Eight UV-C lamps stand in a ring round a robot's mast, and half their 254 nm light goes inward. This part sends it back out; each piece covers four neighbouring sides of the eight-sided core, and 800 are needed a year. Datum: the top of the base plate, on the mast's axis. Two octagonal flanges, 178.4 mm across flats and 10 mm thick, are centred 5 and 1,020 mm up. Each has M3 threads in the middle of the first and last side that a piece covers. A head plate closes the top at 1,025 mm. The lamps' glass begins 115 mm from the axis. The mirror may run 60 K hotter than the aluminium mast. It must go on and off sideways, with the mast standing.

Polished bare aluminium reflects 254 nm light far better than stainless steel, and paint would swallow it. I use nearly pure 1050 sheet, 0.8 mm thick: it polishes well, bends easily, and only has to carry itself.

Three bends of 45 degrees make four flat facets, one behind each lamp. On the flanges the column measures 180 mm across flats, which leaves 25 mm to the glass. Covering just half the core, the piece goes on from the side. Its edges stop 0.6 mm short of the corners, so two halves don't collide.

A 60 K difference makes it grow by about 1.4 mm over its 1,023 mm. So it is fixed by round holes at the foot only. At the top, slots open to the edge let it slide under the screws, and 1.7 mm stays free below the head plate. Screwed tight at both ends, the thin facets would buckle and scatter the light.

The part in CadQuery (millimetres):

```python
"""Reflector. Half of the mirror column: a flat facet behind each of four lamps. Slots at the top let it grow with the heat.
Here z = 0 is the floor, 650 below the top of the base plate."""

import math
import cadquery as cq

CLEAR = {3: 3.4, 4: 4.5, 5: 5.5, 6: 6.6, 8: 9, 12: 12.5}
LAMPS = 8
FOOT_Z = 650
HEAD_Z = 1675
FLANGE_T = 10
MIRROR_AF, MIRROR_T, MIRROR_SCREW_FACES = 180, 0.8, (45, 180)
BEND_R = 1  # inside the bends

MIRROR_SCREW_Z = (FOOT_Z + FLANGE_T / 2, HEAD_Z - FLANGE_T / 2)

OUTER = MIRROR_AF / 2
INNER = OUTER - MIRROR_T
HALF_ANGLE = 180 / LAMPS
BENDS = (67.5, 112.5, 157.5)


def polar(r, angle):
    return r * math.cos(math.radians(angle)), r * math.sin(math.radians(angle))


def on_facet(r, along, angle):
    """A point r out from the axis and along the facet that faces angle."""
    x, y = polar(r, angle)
    dx, dy = polar(along, angle + 90)
    return x + dx, y + dy


def bend(angle, radius):
    """Start, middle and end of the arc at a corner of the sheet."""
    x, y = polar((INNER - BEND_R) / math.cos(math.radians(HALF_ANGLE)), angle)
    arc = [polar(radius, angle + turn) for turn in (-HALF_ANGLE, 0, HALF_ANGLE)]
    return [(x + dx, y + dy) for dx, dy in arc]


def screw_plane(angle, z):
    x, y = polar(OUTER, angle)
    return cq.Workplane(cq.Plane(origin=(x, y, z), xDir=(0, 0, 1), normal=(*polar(1, angle), 0)))


# the section of the bent sheet, each end 0.6 short of the corner
end = (OUTER - MIRROR_T / 2) * math.tan(math.radians(HALF_ANGLE)) - 0.6
section = cq.Workplane("XY", origin=(0, 0, FOOT_Z + 0.3)).moveTo(*on_facet(OUTER, -end, 45))
for angle in BENDS:
    first, middle, last = bend(angle, BEND_R + MIRROR_T)
    section = section.lineTo(*first).threePointArc(middle, last)
section = section.lineTo(*on_facet(OUTER, end, 180)).lineTo(*on_facet(INNER, end, 180))
for angle in reversed(BENDS):
    first, middle, last = bend(angle, BEND_R)
    section = section.lineTo(*last).threePointArc(middle, first)
section = section.lineTo(*on_facet(INNER, -end, 45)).close()

mirror_half = section.extrude(HEAD_Z - FOOT_Z - 2)
for angle in MIRROR_SCREW_FACES:
    hole = screw_plane(angle, MIRROR_SCREW_Z[0]).circle(CLEAR[3] / 2).extrude(-2)
    slot = screw_plane(angle, MIRROR_SCREW_Z[1] + 3).slot2D(13, CLEAR[3]).extrude(-2)
    mirror_half = mirror_half.cut(hole).cut(slot)

result = mirror_half
```
